A bare drive of 720 g rests on two strips along the floor of a steel tray, and needs a soft seat that keeps it 0.5 mm off the metal; this is the strip on the right. From the tray's centreline and front face, the flat floor is free from x 40 to a slit that begins at x 49.5, and from y 24 to the floor's rear edge at y 163.6. A raised dimple, 5.9 mm across its base and 0.5 high, stands at x 47.6, y 156.3 and must stay uncovered. The strip has to stay put when drives are slid and lifted, in a warm rack, and 200,000 are needed a year.

Self-adhesive foam, 0.5 thick, needs no fixings and is cut on a steel-rule die. The strip is 7 wide and 138.6 long. With half the drive's weight on it, the pressure is only 3.5 N / 940 mm² = 3.7 kPa, so a firm, fine-celled polyurethane foam keeps its height; a soft open-cell one could lose a quarter of it or more, and won't do.

It ends 0.5 short of the slit and of the floor's rear edge, so no foam hangs over an opening. Round the dimple it has a notch 6.9 wide, open to the outer edge, which leaves 0.5 a side. The notch has to be open, since the dimple's base reaches 1.55 past the strip's outer edge; the web left on the inner side is 2.15 wide, enough to peel and place without tearing. The corners are rounded by 0.5.

The gaps are 0.5 because a steel-rule die holds foam to about 0.3, and placing it in a jig adds some 0.2. With gaps of 0.1 round the dimple and 0.2 at the openings, the strip could climb the dimple by 0.4 or hang 0.3 over an opening.

The model, in OpenSCAD:

```openscad
// Right pad.

$fn = 96;

PLAY = 0.5;  // the die's 0.3 and the placing's 0.2
FIT = 2 * PLAY;  // the notch's clearance across the dimple
PAD_T = 0.5;
PAD_X = [42, 49];  // ends PLAY short of the slit
PAD_Y = [24.5, 163.1];  // ends PLAY short of the floor's rear edge
DRIVE_END = 170.3;
SMALL_HOLE = [47.6, DRIVE_END - 14];  // middle of the dimple that the notch clears
SMALL_DIMPLE = 4.9;
PAD_NOTCH = SMALL_DIMPLE + 2 * PAD_T + FIT;
CORNER_R = 0.5;

// notch round the dimple, open to the outer edge
module notch() {
    translate(SMALL_HOLE)
        hull()
            for (x = [0, PAD_NOTCH])
                translate([x, 0])
                    circle(d = PAD_NOTCH);
}

module pad() {
    linear_extrude(PAD_T)
        difference() {
            translate([PAD_X[0], PAD_Y[0]])
                offset(r = CORNER_R)
                    offset(delta = -CORNER_R)
                        square([PAD_X[1] - PAD_X[0], PAD_Y[1] - PAD_Y[0]]);
            notch();
        }
}

pad();
```
